A spring balancer pulls on a robot's arm through a pin that stands out of one lug. Design that pin.

Measure inward from the lug's outer face. The lug is ductile iron, 54 mm thick, with a 40 mm bore. Its outer face is machined 84 mm across, can be tapped, and lies in a pocket 88 mm wide. The balancer's eye is 46 mm thick, with its middle at 81 mm. It holds a needle bearing, 40 x 50 x 30 mm, which has no inner ring and runs on the pin itself. The next casting passes at 121 mm.

The pull varies between 17.5 and 34 kN. Seen from the arm, it swings by up to 89° either side of one direction. The pin must not turn or creep out, and the bearing has to be greased from outside. One per robot, 300 robots a year.

The pin is held on one side only, so it bends at the lug's inner face: 34 kN x (81 − 54) mm = 918 N m. At 40 mm, less a 9 mm grease bore, that is 147 N/mm². A tough core bears that without end, while the needles want a hard skin. Case-hardened 16MnCr5 has both.

The shank is ground to 39.98 mm, which slides into the lug by hand. It is 106 mm long, passes the eye by 2 mm and ends 15 mm short of the next casting.

A 78 x 10 mm head lies on the lug's face. Four M8 screws on a 62 mm circle keep the pin from turning or creeping out.

Grease enters at an M10 x 1 nipple in the head and leaves by a 3 mm cross hole at 74 mm, under the needles. The hole opens on the side that the rod pulls toward. There the eye never presses on the pin, whatever the arm's lean.

The four screws also let the pin in a quarter or half turn wrong, which brings the hole under load. So a 3 mm mark, drilled 1 mm deep into the head's outer face before hardening, shows the hole's side, 31 mm from the middle. The pin goes in where the pull is least and the rod lies near the middle of its swing, and the fitter turns the mark toward the balancer.

CAD program (CadQuery, mm):

```python
"""Crank pin. z = 0 is the lug's outer face, and z points out of the lug, so that inward is -z. The pull swings to either side of -x, across the pin."""

import cadquery as cq

SLIP = 0.02  # ground pilots and keyed hubs that slide together by hand
LEAD_IN = 0.8
CLEARANCE = {4: 4.5, 5: 5.5, 6: 6.6, 8: 9, 10: 11, 12: 13.5, 16: 17.5, 20: 24}
BALANCER_Y = 185
CRANK_LUG = (212, 266)
EYE_W = 46
PIN_D = 40
PIN_HEAD_T = 10

CRANK_PIN_L, CRANK_PIN_EYE = CRANK_LUG[1] - BALANCER_Y + EYE_W / 2 + 2, CRANK_LUG[1] - BALANCER_Y

head = cq.Workplane("XY").circle(78 / 2).extrude(PIN_HEAD_T).edges("%CIRCLE").chamfer(LEAD_IN)

pin = (
    cq.Workplane("XY")
    .circle((PIN_D - SLIP) / 2)
    .extrude(-CRANK_PIN_L)
    .faces("<Z")
    .edges()
    .chamfer(LEAD_IN)
    .union(head)
)

pin = (
    pin.faces(">Z")
    .workplane(origin=(0, 0, PIN_HEAD_T))
    .tag("head")
    .polarArray(62 / 2, 45, 360, 4)
    .hole(CLEARANCE[8], PIN_HEAD_T + 1)
    # tapped M10 x 1, with the grease way below it
    .workplaneFromTagged("head")
    .hole(10, 8)
    .workplaneFromTagged("head")
    .hole(9, PIN_HEAD_T + CRANK_PIN_EYE - 4)
    # a mark on the head, on the cross hole's side
    .workplaneFromTagged("head")
    .pushPoints([(-31, 0)])
    .hole(3, 1)
)

cross_hole = (
    cq.Workplane("YZ", origin=(-PIN_D / 2, 0, 7 - CRANK_PIN_EYE))
    .circle(3 / 2)
    .extrude(PIN_D / 2)
)

result = pin.cut(cross_hole)
```
